- Carry the torque of a gearmotor to a plastic track pulley: 3 N m running, 6 N m peak, in both directions, at 72 rpm.
- The two axes may be slightly out of line, so the link must not be rigid.
- Measured from the root of the motor's tang: the tang is 9 mm round with two flats 6.25 mm apart, and 11.6 mm long.
- The pulley's hub is 22 mm outside, of acetal. It begins at 15 mm and can be hollow to 46.5 mm, where it is closed. Its socket will be made to suit this part.
- The hub turns in a bore of 22.6 mm in the frame, which runs from 16 to 22 mm.
- It is put in blind, with the pulley, from outside.
- Everything here stands in chlorinated pool water. 20,000 a year.

A hexagon gives the pulley six flats to push on, and it can be bought as bar. I take 9/16 inch (14.29 mm) bar of stainless 316 for the chlorine. It is sawn to 46 mm, slotted and tumbled.

About 31 mm of it sits in the pulley. At 6 N m the peak pressure on the acetal is near 6 MPa, and behind the socket's mouth the hub keeps over 2 mm of wall outside the corners. At 46 mm it stops 0.5 mm short of the socket's closed end, so pulley and motor shut it in.

The slot is 6.35 mm wide and 12 mm deep: 0.1 mm of play on the flats and 0.4 mm past the tang's tip. Its mouth has 0.8 mm chamfers, so it finds the tang blind.

The slot's cheeks are the weak place. Each is 4 mm thick, and at the 6 N m peak they bend to about 290 MPa, so the bar must be bought cold-drawn, not annealed.

The model, in CadQuery:

```python
"""Drive pin."""

import math
import cadquery as cq

TANG = 6.35
TANG_L = 12
PIN_AF, PIN_L, PIN_LEAD = 14.287, 46, 0.8       # 9/16 inch hexagon bar

slot = (
    cq.Workplane("YZ")
    .polyline([
        (TANG / 2 + PIN_LEAD, 0),
        (TANG / 2, PIN_LEAD),
        (TANG / 2, TANG_L),
        (-TANG / 2, TANG_L),
        (-TANG / 2, PIN_LEAD),
        (-TANG / 2 - PIN_LEAD, 0),
    ])
    .close()
    .extrude(10, both=True)
)

pin = (
    cq.Workplane("XY")
    .polygon(6, 2 * PIN_AF / math.sqrt(3))
    .extrude(PIN_L)
    .cut(slot)
)

result = pin
```
